- The load-bearing bone inside a waiter robot's fixed arm, from shoulder to hand. Datum: the shoulder axis.
- Shoulder: an 8 mm plate, 56 mm square and centred on the axis, is welded to the inboard side.
- Tray board: held by two M5 screws over the frame, 133 and 340 mm ahead of the axis; its underside is 235 and 228 mm below the axis there, so it rises by 2 degrees.
- Forearm shell: hangs on two M5 screws, 165 and 275 mm ahead, where its bottom wall is 310 and 306 mm below the axis.
- Upper-arm shell: a block on the inboard side takes two M5 cross screws, 52 and 68 mm below the axis.
- At the elbow the frame passes a collar window, 36 mm across and 70 mm fore and aft.
- Worst load: 113 N, 259 mm ahead.
- Left and right should be one part. 400 a year.

One bent tube runs from shoulder to hand, so there is no joint at the elbow, where the full 29 N m acts. Square tube gives flat faces for the plate, the block and the standoffs. In aluminium 6061, 25 x 25 x 3 mm, the stress is 29 N m / 1,735 mm³ = 17 MPa, and the tray sinks by about 2 mm.

The tube is bent in the softer temper T4, by 92 degrees on a centre radius of 75 mm, and then aged to T6. The upright leg ends 30 mm above the axis, so the 56 mm plate is backed by tube over its full height.

The forearm leg runs between board and shell, and standoffs of 20 mm above, each with a 1 mm washer under the board, and of 30 mm below bridge the gaps. Each has a 5.5 mm hole in the wall it stands on, with a 10 mm hole opposite for the screw's head. So a standoff's screw clamps one wall and can't crush the tube. The block's two cross screws do span both walls, and are tightened to 2 N m only, so that they don't press them in. The sides are symmetrical, and the same frame fits either arm.

The model, in build123d:

```python
"""Arm frame, drawn with its forearm leg level: -y points to the hand, and z = 0 is the forearm's top.
The shoulder axis runs along x at y = -15.7, z = 220.6. In the robot the frame is tilted so that the hand end rises by 2 degrees."""

import math
from collections import namedtuple
from build123d import *

CUT = Mode.SUBTRACT
BACK = (0, 1, 0)
LEFT = (1, 0, 0)
RIGHT = (-1, 0, 0)


def sin(degrees):
    return math.sin(math.radians(degrees))


def cos(degrees):
    return math.cos(math.radians(degrees))


BODY_Y = -8  # middle plane of torso, mast and upper arms
SHOULDER_Z = 1075
ARM_BLOCK_Z = 1015
ARM_BLOCK_BOLTS = (8, -8)
FOREARM_Z = 854
FOREARM_RISE = 2
BOARD_DROP = 19
TUBE_EDGE = 1
TUBE_W, TUBE_WALL, TUBE_BEND, TUBE_FROM, TUBE_OVER, ACCESS_D = 25, 3, 75, -362, 30, 10
BOARD_STAND = 20
BOARD_STUDS = (-348, -140)
SHELL_STUDS = (-280, -170)
WIDE_WASHER_T = 1
TUBE_DROP = BOARD_DROP + WIDE_WASHER_T + BOARD_STAND + TUBE_W / 2
Bore = namedtuple("Bore", "at along d depth tap thread sink ream", defaults=(0, 0, 0, 0))
CLEAR = {3: 3.4, 4: 4.5, 5: 5.5, 6: 6.6, 8: 9}


def bores(holes):
    """What drill, countersink and tap take away; depths run to the drill's point."""
    solids = []
    for h in holes:
        r, point = (h.ream / 2, 0) if h.ream else (h.d / 2, 0.3 * h.d)
        mouth = [(h.sink / 2, -0.5), (h.sink / 2, 0), (r, h.sink / 2 - r)] if h.sink else [(h.tap / 2, -0.5), (h.tap / 2, h.thread), (r, h.thread)] if h.tap else [(r, -0.5)]
        half = Face(Wire.make_polygon([(u, 0, v) for u, v in [(0, -0.5), *mouth, (r, h.depth - point), (0, h.depth)]]))
        solids.append(Plane(h.at, z_dir=Vector(h.along)) * Solid.revolve(half, 360, Axis.Z))
    return solids


FOREARM = Plane((0, 0, FOREARM_Z), LEFT, (0, sin(FOREARM_RISE), cos(FOREARM_RISE)))  # the top of both forearms


def turned(x, y, angle, u, v):
    """The point u ahead of (x, y) in the direction of the angle, and v to its left."""
    return x + u * cos(angle) - v * sin(angle), y + u * sin(angle) + v * cos(angle)


TUBE_ANGLE = 90 + FOREARM_RISE
TUBE_CORNER = (BODY_Y + TUBE_DROP * sin(FOREARM_RISE)) / cos(FOREARM_RISE)  # where the two legs' middle lines cross
TUBE_UPRIGHT = SHOULDER_Z + TUBE_OVER - FOREARM.from_local_coords((0, TUBE_CORNER, -TUBE_DROP)).Z
STUDS = [(y, up) for up, places in ((1, BOARD_STUDS), (-1, SHELL_STUDS)) for y in places]
TUBE_HOLES = [Bore((0, y, face * TUBE_W / 2 - TUBE_DROP), (0, 0, -face), d, TUBE_WALL + 4) for y, up in STUDS for face, d in ((up, CLEAR[5]), (-up, ACCESS_D))]
TUBE_HOLES += [Bore(tuple(FOREARM.to_local_coords(Vector(TUBE_W / 2, BODY_Y, ARM_BLOCK_Z + z))), RIGHT, CLEAR[5], TUBE_W + 3) for z in ARM_BLOCK_BOLTS]

with BuildPart() as frame:
    with BuildLine(Plane.YZ) as path:
        FilletPolyline((TUBE_FROM, -TUBE_DROP), (TUBE_CORNER, -TUBE_DROP), turned(TUBE_CORNER, -TUBE_DROP, TUBE_ANGLE, TUBE_UPRIGHT, 0), radius=TUBE_BEND)
    with BuildSketch(Plane((0, TUBE_FROM, -TUBE_DROP), LEFT, BACK)):
        RectangleRounded(TUBE_W, TUBE_W, TUBE_EDGE)
        Rectangle(TUBE_W - 2 * TUBE_WALL, TUBE_W - 2 * TUBE_WALL, mode=CUT)
    sweep(path=path.line)
    add(bores(TUBE_HOLES), mode=CUT)

result = frame.part
```
